The frame of a hand winch carries the drum and two gear shafts and bolts to a trailer post; 20,000 are needed a year, for outdoor use. From the drum axis, with x along the post and y toward it, both walls take an M10 axle at (0, 0), 22 mm bearing seats at (65.1, 45.6) and (119.1, 45.6), and an M6 tie at (110.2, 7.0); the crank-side wall also takes an M8 stud at (140.3, 25.8). Spacers 88 mm long stand between the walls, and a gear wheel of 40.5 mm radius turns on the first seat's axis, close to the crank-side wall. The post has three M10 bolts at x = 131, 27 mm apart across it, and two on the centreline between x = 11 and 56, where a 90 × 60 mm stiffening plate is welded inside. The rope pulls 8.83 kN along x, up to 112 mm from the post.

Four bearing seats have to stay in line under 8.83 kN, so the walls and base are one piece: a channel of 4 mm sheet in the forming grade S355MC, blanked, formed in one die and pierced. The seats are reamed in line after the stiffening plate is welded in, so welding cannot spoil them.

The walls are 88 mm apart inside, to suit the spacers. The wheel reaches y = 45.6 + 40.5 = 86.1, so the base's inner face is at 88 and its outer face at 92. The base turns down 13 mm at both ends and runs into the walls through round corners, which stiffens its free edges. Corners are 8 mm outside and 4 mm inside, one sheet thickness, so the sheet forms without cracking.

The three post holes are 11 mm. A slot of the same width, with end centres at x = 9.5 and 58, takes the other two bolts wherever the post has them. A shallow band is sunk across the base, and the crank-side wall has one spare 4 mm hole.

CAD program (FreeCAD, mm):

```python
"""Frame, drawn base up: the brief's y is Z here, and the crank-side wall is at -Y."""

from math import atan2, cos, radians, sin, tan
import FreeCAD as App
import Part
from FreeCAD import Vector


def polar(radius, angle):
    return Vector(radius * cos(radians(angle)), 0, radius * sin(radians(angle)))


SHEET, FRAME_W, FRAME_R = 4, 96, 8
FRAME_X, BASE_Z, LIP = (-22, 159.5), 92, 13
WALL_INSET, WALL_EDGE_Z, WALL_SLOPE, WALL_R = 8, -12.5, 5, (16, 10)
BAND_X, BAND_RAMP, BAND_DEPTH = (84, 120), 11, 2.5
MOUNT_D, MOUNT_X, MOUNT_PITCH, SLOT_X = 11, 131, 27, (9.5, 58)  # for M10 bolts; two, with ISO 7093 washers, go in the slot
AXLE_HOLE, STUD_HOLE, TIE_HOLE, SPARE_HOLE = 10.2, 8.2, 6.4, 4
OUTSIDE = FRAME_W / 2
FAST_CENTRES, FAST_ANGLE, SLOW_CENTRES = 79.5, 35, 54
PAWL_CENTRES, PAWL_NEUTRAL, TIE_CENTRES, TIE_ANGLE, SPARE_R, SPARE_ANGLE = 29, -43, 35.5, -148, 20, -124
AXLE = Vector(0, 0, 0)
FAST = polar(FAST_CENTRES, FAST_ANGLE)
SLOW = FAST + Vector(SLOW_CENTRES, 0, 0)
PIVOT = SLOW + polar(PAWL_CENTRES, PAWL_NEUTRAL)
TIE = PIVOT + polar(TIE_CENTRES, TIE_ANGLE)
BOTH_WALLS = [(AXLE, AXLE_HOLE), (TIE, TIE_HOLE)]
NEAR_WALL = [(PIVOT, STUD_HOLE), (PIVOT + polar(SPARE_R, SPARE_ANGLE), SPARE_HOLE)]
BUSH_SEAT = 22


def extrude_profile(corners, half_width):
    """Extrude the closed (x, z) profile to half_width on each side of the XZ plane."""
    points = [Vector(x, half_width, z) for x, z in corners]
    face = Part.Face(Part.makePolygon(points + points[:1]))
    return face.extrude(Vector(0, -2 * half_width, 0))


def fillet_corners(body, corners, radii):
    """Round the edges along Y that pass through the given (x, z) corners."""
    for (x, z), radius in zip(corners, radii):
        corner = Vector(x, 0, z)
        edge = min(body.Edges, key=lambda e: e.CenterOfMass.distanceToPoint(corner))
        body = body.makeFillet(radius, [edge])
    return body


def frame_outline():
    (x0, x1), lip = FRAME_X, BASE_Z - LIP
    ends = (x0 + WALL_INSET, x1 - WALL_INSET)
    edge = [(x, WALL_EDGE_Z + x * tan(radians(WALL_SLOPE))) for x in ends]
    lips = [(x, lip) for x in ends]
    outline = extrude_profile(
        [(x1 + 1, BASE_Z + 1), (x0 - 1, BASE_Z + 1), (x0 - 1, lip), lips[0], *edge, lips[1], (x1 + 1, lip)],
        FRAME_W,
    )
    return fillet_corners(outline, lips + edge, (SHEET / 2, SHEET / 2, *WALL_R))


def frame_form(inset=0):
    """The outside of the drawn channel, or its inside."""
    (x0, x1), (b0, b1), low = FRAME_X, BAND_X, WALL_EDGE_Z - 20
    x0, x1, low, top = x0 + inset, x1 - inset, low + inset, BASE_Z - inset
    # the corners of the band spread as the sheet goes inward
    spread = inset * tan(atan2(BAND_DEPTH, BAND_RAMP) / 2)
    b0, b1 = b0 - spread, b1 + spread
    band = [(b1, top), (b1 - BAND_RAMP, top - BAND_DEPTH), (b0 + BAND_RAMP, top - BAND_DEPTH), (b0, top)]
    form = extrude_profile([(x0, low), (x1, low), (x1, top), *band, (x0, top)], OUTSIDE - inset)
    crest, valley = 4 * FRAME_R - inset, 4 * FRAME_R + inset
    form = fillet_corners(form, band, (crest, valley, valley, crest))
    # all but the bottom edges and the seams across the band
    edges = []
    for edge in form.Edges:
        centre = edge.CenterOfMass
        seam = abs(centre.y) < 1 and x0 + 1 < centre.x < x1 - 1
        if centre.z > low + 1 and not seam:
            edges.append(edge)
    return form.makeFillet(FRAME_R - inset, edges)


outer, inner, outline = frame_form(), frame_form(SHEET), frame_outline()
frame = outer.cut(inner).common(outline).removeSplitter()

for place, d in [*BOTH_WALLS, (FAST, BUSH_SEAT), (SLOW, BUSH_SEAT)]:
    frame = frame.cut(Part.makeCylinder(d / 2, 2 * FRAME_W, place + Vector(0, FRAME_W, 0), Vector(0, -1, 0)))
for place, d in NEAR_WALL:
    frame = frame.cut(Part.makeCylinder(d / 2, FRAME_W, place, Vector(0, -1, 0)))

for y in (-MOUNT_PITCH, 0, MOUNT_PITCH):
    frame = frame.cut(Part.makeCylinder(MOUNT_D / 2, 2 * SHEET, Vector(MOUNT_X, y, BASE_Z), Vector(0, 0, -1)))

(s0, s1), r = SLOT_X, MOUNT_D / 2
slot_wire = Part.Wire([
    Part.LineSegment(Vector(s0, -r, BASE_Z), Vector(s1, -r, BASE_Z)).toShape(),
    Part.Arc(Vector(s1, -r, BASE_Z), Vector(s1 + r, 0, BASE_Z), Vector(s1, r, BASE_Z)).toShape(),
    Part.LineSegment(Vector(s1, r, BASE_Z), Vector(s0, r, BASE_Z)).toShape(),
    Part.Arc(Vector(s0, r, BASE_Z), Vector(s0 - r, 0, BASE_Z), Vector(s0, -r, BASE_Z)).toShape(),
])
slot = Part.Face(slot_wire).extrude(Vector(0, 0, -2 * SHEET))

result = frame.cut(slot).removeSplitter()
Part.show(result)
```
